Two thin skins, an upper and a lower, meet edge to edge round the nose of a small drone, and their seam needs backing from inside. With x forward and y left of the centre line, the seam runs from x = 443 at y = 0 back to about x = 260 at y = ±116, where similar backing for the wings begins. The skins close to nothing at the seam; on the centre line they stand about 65 mm apart 20 mm behind it. The seam carries up to 1.6 N of shear per millimetre when the wing is twisted. Make 60 a year, for outdoor use.

The seam alone is a bond between two thin edges, so I put a channel behind it that both skins are glued to. Its section changes all the way round the nose, which rules out a bent or extruded strip. Printing it from nylon powder needs no tool.

The wall is 1 mm. The outside follows both skins with 0.08 mm left for glue. The flanges reach about 20 mm back from the edge on the centre line and about 13 mm at the ends, where the body is shorter. Even 13 mm of bond sees only 1.6 / 13 = 0.12 MPa. Each end stops 0.08 mm short of y = ±116, so the neighbouring strips butt against it with a glue line between. The channel stays open to the rear, so powder falls out and little mass is added at the nose.

CAD program (build123d, mm):

```python
"""Nose strip."""

import math
from bisect import bisect
from functools import cache
from build123d import *

BOND = 0.08  # glue line
TALL = 450  # a cut that passes through the whole airframe
UPPER, LOWER = 1, -1
BOOM_Y, ROOT_Y, TIP_Y = 390, 425, 1022
LEADING_X, LEADING_SWEEP = 94, 29  # at the boom
THICKNESS = 0.12  # of the chord, inside the skins
WING = [  # y, trailing edge's x and z, incidence
    (0, -310, 244, 4), (60, -298, 245, 4), (100, -274, 248, 4), (145, -257, 250, 4), (200, -251, 251, 4), (280, -253, 251, 4),
    (360, -260, 251, 4), (425, -274, 251, 3.8), (624, -327, 257, 3.1), (823, -380, 263, 2.4), (1022, -433, 269, 1.7)]
POD = [  # x, height of the middle, half height, half width
    (-390, 225, 0, 0), (-362, 227, 32, 32), (-315, 233, 44, 45), (-250, 242, 55, 61), (-150, 255, 68, 82), (-50, 267, 77, 94),
    (80, 281, 83, 100), (200, 292, 83, 98), (300, 300, 74, 88), (375, 300, 57, 69), (420, 297, 35, 44), (443, 294, 0, 0)]
BLEND = 0.3  # fullness of the fillet between pod and wing
CENTRE_STATIONS = [0, 10, 20, 29, 37, 44, 50, 56, 62, 68, 74, 80, 85, 90, 94, 98, 102, 106, 111, 117, 125, 135, 148, 165, 186, 212, 244, 276, 308, 340, 370, 398, ROOT_Y]
CHORD_POINTS = 40
BACKING, BACKING_REACH, BACKING_JOINTS = 1, (4, 5), (116, 723)  # strips behind the leading edge's seam: wall, chord points on body and wing, butt joints' y


def between(rows, x):
    """The row at x, on curves that pass through the given rows and never overshoot them."""
    k = min(max(bisect([row[0] for row in rows], x) - 1, 0), len(rows) - 2)
    step = rows[k + 1][0] - rows[k][0]
    t, row = (x - rows[k][0]) / step, []
    for i in range(1, len(rows[0])):
        rates = [(rows[j + 1][i] - rows[j][i]) / (rows[j + 1][0] - rows[j][0]) for j in (max(k - 1, 0), k, min(k + 1, len(rows) - 2))]
        p, q = (2 * a * b / (a + b) * step if a * b > 0 else 0 for a, b in zip(rates, rates[1:]))
        a, b = rows[k][i], rows[k + 1][i]
        row.append(a + p * t if t < 0 else b + q * (t - 1) if t > 1 else (1 - t) ** 2 * ((1 + 2 * t) * a + t * p) + t * t * ((3 - 2 * t) * b + (t - 1) * q))
    return row


def spaced(start, end, count):
    """Places from start to end that crowd toward both ends."""
    return [start + (end - start) * (1 - math.cos(math.pi * k / count)) / 2 for k in range(count + 1)]


def foil(u):
    """Half thickness of a NACA four-digit section of thickness 1 at the share u of its chord."""
    return 5 * (0.2969 * math.sqrt(u) - 0.126 * u - 0.3516 * u ** 2 + 0.2843 * u ** 3 - 0.1036 * u ** 4)


@cache
def chord(y):
    """Leading and trailing edge's x, the trailing edge's z and the chord's slope."""
    tail, z, incidence = between(WING, abs(y))
    nose = LEADING_X - (math.hypot(y, 8) - BOOM_Y) * math.tan(math.radians(LEADING_SWEEP))
    return nose, tail, z, math.tan(math.radians(incidence))


POD_SQUARES = [(x, z, high ** 2, wide ** 2) for x, z, high, wide in POD]


def airframe(x, y):
    """Middle height and squared half depth of the room inside the skins; the square is negative outside the plan.
    The reflexed wing and the elliptical pod flow into each other by a soft maximum of their squares."""
    nose, tail, z, slope = chord(y)
    length = nose - tail
    u = (nose - x) / length
    if u < 0:
        wing = 2.2 * THICKNESS ** 2 * length * (nose - x) - (x - nose) ** 2 / 2
    elif u > 1:
        wing = -(tail - x) ** 2 / 2
    else:
        wing = (THICKNESS * length * foil(u) * (1 - 0.35 * u * u)) ** 2
    middle, high, wide = between(POD_SQUARES, x)
    pod = high - y * y * (high / wide if wide > 1 else 0.6)
    soft, larger = BLEND * max(high, 0) + 60, max(pod, wing)
    of_pod, of_wing = math.exp((pod - larger) / soft), math.exp((wing - larger) / soft)
    square = larger + soft * math.log(of_pod + of_wing)
    camber = (0.34 - 0.42 * min(max(u, 0), 1)) * math.sqrt(max(square, 0))
    return (of_pod * middle + of_wing * (z + slope * (x - tail) + camber)) / (of_pod + of_wing), square


def inner_z(x, y, side):
    """Height of the inside of the upper or lower skin."""
    middle, square = airframe(x, y)
    return middle + side * (math.sqrt(max(square, 0)) + BOND / 4)


def last_inside(inside, near, far):
    for _ in range(36):
        half = (near + far) / 2
        near, far = (half, far) if inside(half) else (near, half)
    return near


@cache
def inner_line(y, side):
    ends = [last_inside(lambda x: airframe(x, y)[1] > 1e-9, sum(chord(y)[:2]) / 2, far) for far in (POD[-1][0] + 20, WING[-1][1] - 60)]
    return [Vector(x, y, inner_z(x, y, side)) for x in spaced(*ends, CHORD_POINTS)]


@cache
def skin_line(y, side, out):
    """Points from the leading to the trailing edge at station y, on the surface that lies out beyond the skin's inside."""
    line, beside, other = inner_line(abs(y), side), inner_line(abs(y) + 0.2, side), inner_line(abs(y), -side)
    points = []
    for k, point in enumerate(line):
        along = line[min(k + 1, CHORD_POINTS)] - (line[k - 1] if k else other[1])
        normal = along.cross(beside[k] - point).normalized() * -side
        reach = out / (normal.X ** 2 + normal.Z ** 2)
        points.append(Vector(point.X + normal.X * reach, y, point.Z + normal.Z * reach))
    return points


def spline(points):
    return Edge.make_spline(points, [points[1] - points[0], points[-1] - points[-2]], parameters=list(range(len(points))), scale=False)


def lines(*points):
    return [Edge.make_line(a, b) for a, b in zip(points, points[1:])]


def backing_lines(y, depth, more=0):
    """Points from the leading edge along the upper and the lower skin, so deep inside, as far as the backing strip reaches."""
    upper, lower = (skin_line(y, side, -depth)[:BACKING_REACH[y > ROOT_Y] + 1 + more] for side in (UPPER, LOWER))
    nose = (upper[0] + lower[0]) / 2
    return [nose, *upper[1:]], [nose, *lower[1:]]


@cache
def backing(ys):
    """The channel that lies in the leading edge, and to which both skins are bonded."""
    sections = []
    for y in ys:
        (over, under), (inner_over, inner_under) = (backing_lines(y, depth) for depth in (BOND, BOND + BACKING))
        sections.append(Wire([spline(over), *lines(over[-1], inner_over[-1]), spline(inner_over[::-1]), spline(inner_under), *lines(inner_under[-1], under[-1]), spline(under[::-1])]))
    return Solid.make_loft(sections)


def block(x0, x1, y0, y1, z0, z1):
    return Solid.make_box(abs(x1 - x0), abs(y1 - y0), abs(z1 - z0), Plane((min(x0, x1), min(y0, y1), min(z0, z1))))


CENTRE_SPAN = tuple([-y for y in CENTRE_STATIONS[:0:-1]] + CENTRE_STATIONS)
ys = CENTRE_SPAN
start = -BACKING_JOINTS[0]
end = BACKING_JOINTS[0]

with BuildPart() as strip:
    add(backing(ys))
    add(block(-TIP_Y, TIP_Y, start + BOND, end - BOND, 0, TALL), mode=Mode.INTERSECT)

result = strip.part
```
